Inside a mower's electric clutch, a fixed steel sleeve carries the bearing on which the coil housing rides, and leads the coil's flux to the rotor. Heights are from the inner face of the housing's floor, positive toward the rotor.

Requirements:
- Joins a floor 4.8 mm thick with a 62.08 mm hole, for good; may reach down to -6.5 mm.
- Holds a 55 × 13 mm ball bearing from -4.3 to 8.7 mm, secured both ways. Its outer ring's shoulder is 50 mm.
- A 54 mm hub collar turns inside from 12.7 mm up, and the rotor's back lies at 23.55 mm. Gaps to both: about 0.5 mm.
- Passes through a bobbin with a 70.8 mm bore, 21.45 mm high, standing on the floor.
- Keys the resin that is poured round the bobbin.
- Carries 1.35 mWb.
- 30,000 a year, outdoors.

Bearing seat and pole faces must run true to each other, which suits a piece turned from S235 tube and zinc plated with its seats masked.

The outside is 70 mm and the bearing seat 54.98 mm. Above the floor, the thinnest ring is at the circlip groove, 58 mm across: π/4 × (70² - 58²) = 1,206 mm², or 1.1 T. The bearing rests on a ledge with a 50 mm hole, and a standard 55 × 2 circlip holds it from above.

The top ends at 23.05 mm, 0.5 mm under the rotor. A lip there, 73 mm across and 1.2 mm thick, overhangs the bobbin and keys the resin.

Below, a 62 mm spigot passes through the floor. It ends in a thin lip that is spread to 65 mm under the floor, so the joint needs no screws or weld.

CAD program (FreeCAD, mm):

```python
"""Inner pole. Carries the field bearing; its spigot is staked in the shell, and its lip keys the potted coil.

Heights here are from the underside of the staked spigot, 6.3 mm below the inner face of the floor.
"""

import FreeCAD as App
import Part
from FreeCAD import Vector

BEARING_OD = 55
BEARING_W = 13
POCKET = BEARING_OD - 0.02
RACE_OUT = 50
CLIP_GROOVE = 58
CLIP_SLOT = 2.15
PLATE, SHELL_T = 4, 5  # sheet of rotor and armature, and of the shell, whose floor limits the flux
SKIM = 0.2  # stock on pressed faces that are turned
SHELL_Z, FIELD_BEARING_Z = 1.5, 2
BRAKE_Z = 38
AIR_GAP = 0.45  # the armature's stroke when new; worn out at 1.3
POLE_GAP = 0.5  # between field and rotor
ARMATURE_T = 3.9
ROTOR_T = PLATE - SKIM
ROTOR_Z = BRAKE_Z - ARMATURE_T - AIR_GAP
ROTOR_BACK = ROTOR_Z - ROTOR_T
FLOOR_T = SHELL_T - SKIM
POLE_D, POLE_SPIGOT, POLE_LIP, POLE_LIP_T = 70, 62, 73, 1.2
STAKE_D = 65  # the spigot ends in a thin lip, which is spread over the floor
POLE_H = ROTOR_BACK - POLE_GAP
FLOOR_Z = SHELL_Z + FLOOR_T


def section(*points):
    """Half a section of a round piece, from (radius, height) corners."""
    corners = [Vector(r, 0, z) for r, z in points]
    return Part.Face(Part.makePolygon(corners + corners[:1]))


seat, spigot, clip = POCKET / 2, POLE_SPIGOT / 2, FIELD_BEARING_Z + BEARING_W
foot = [(STAKE_D / 2, 0), (STAKE_D / 2, SHELL_Z), (spigot, SHELL_Z)]
pole = section(
    (RACE_OUT / 2, 0), *foot, (spigot, FLOOR_Z), (POLE_D / 2, FLOOR_Z), (POLE_D / 2, POLE_H - POLE_LIP_T), (POLE_LIP / 2, POLE_H - POLE_LIP_T), (POLE_LIP / 2, POLE_H),
    (seat + 0.5, POLE_H), (seat, POLE_H - 1), (seat, FIELD_BEARING_Z), (RACE_OUT / 2, FIELD_BEARING_Z),
).revolve(Vector(0, 0, 0), Vector(0, 0, 1), 360)
pole = pole.cut(Part.makeCylinder(CLIP_GROOVE / 2, CLIP_SLOT, Vector(0, 0, clip)))

result = pole
Part.show(result)
```
